Our toy quadcopter holds its height by a pressure sensor on the flight board. Draught from the rotors and light through the shell upset the reading, so the sensor needs a cover that still lets slow pressure changes through at once.

A ring of foam tape already surrounds the sensor: 9.6 mm outside, 3.6 mm bore, 1.5 mm high, sticky on its upper face. Your cover sits on that ring. No glue may lie over the bore, and nothing may press on the sensor. Above the ring there is at least 10 mm of free height. The board shakes with the motors, so the cover should weigh almost nothing. One per craft, 100,000 a year, placed by hand.

The cover has to breathe and still stop gusts, which open-cell foam does through its whole body. A moulded cap would need a hole, and the hole would let the gusts in.

I cut a plain disc from bare sheet, 9.6 mm across like the ring, so a worker can line up the edges by eye and it has no wrong side. It rests on 3 mm of sticky ring all round. The foam itself carries no glue, so the 3.6 mm over the sensor stays open. At 3 mm thick it is stiff enough to span that bore without sagging onto the sensor, 1.5 mm of ring keeps it clear, and it can be picked up with fingers. A simple round die makes it from sheet. The sheet must be black, because pale foam would let light through to the sensor.

The part in CadQuery (millimetres):

```python
"""Sensor pad. Bare open-cell foam on the ring, through which the barometer breathes."""

import cadquery as cq

FOAM_D = 9.6
FOAM_HEIGHT = 3

result = cq.Workplane("XY").circle(FOAM_D / 2).extrude(FOAM_HEIGHT)
```
